- Guides and seals a 24.95 mm ground stainless rod where it leaves the lower end of an air cylinder.
- Datum: the flat floor of the cylinder's cast aluminium end cap.
- Housing: a 35 mm bore, 32 mm deep from the floor, ending on a land with a 30 mm hole.
- Above the floor: a recess 111 mm across; the piston comes down to 10.5 mm.
- Rod: 152 mm stroke, pushed in from above on assembly, thread first.
- Seal on the rod: an O-ring of 24 × 3 mm, for air at up to 7 bar.
- A separate wiper below keeps dirt out.
- 1,500 a year.

A stainless rod would gall on the cap's aluminium, so the bush is phosphor bronze, turned from bar. The bore is 25 mm, 0.05 over the rod.

Air at 7 bar pushes the bush down with 0.7 × π/4 × (35² − 25²) = 330 N. A collar, 41 mm across and 3 mm thick, rests on the cap's floor and takes this, so the fit need not grip. The body is therefore 34.95 mm, a slip fit with room for retaining compound, which also seals the outside. The collar stays 7.5 mm below the piston.

The body is 31 mm long and stops 1 mm short of the land, so that the collar seats first. The O-ring's groove is 30 mm in diameter and 4 mm wide, which squeezes the 3 mm cord to about 2.5. Below it 22 mm of plain bore guide the rod. A chamfer at the top of the bore leads the rod in, and one at the lower outside edge leads the bush into the cap.

CAD program (CadQuery, mm):

```python
"""Guide bush. Origin: the lower end."""

import cadquery as cq

FIT = 0.05  # clearance, off the shaft
ROD_D = 25
BUSH_D, BUSH_L, COLLAR_D, COLLAR_H, ROD_GROOVE = 35, 31, 41, 3, (30, 22, 4)
EDGE = 1


def groove(outside, d, start, width):
    return cq.Workplane("XY", origin=(0, 0, start)).circle(outside / 2).circle(d / 2).extrude(width)


bush = (
    cq.Workplane("XY")
    .circle((BUSH_D - FIT) / 2)
    .extrude(BUSH_L)
    .faces("<Z")
    .edges()
    .chamfer(EDGE)
    .faces(">Z")
    .workplane()
    .circle(COLLAR_D / 2)
    .extrude(COLLAR_H)
    .faces(">Z")
    .workplane()
    .hole(ROD_D)
    .faces(">Z")
    .edges(cq.selectors.RadiusNthSelector(0))
    .chamfer(EDGE)
    .cut(groove(ROD_GROOVE[0], ROD_D, *ROD_GROOVE[1:]))
)

result = bush
```
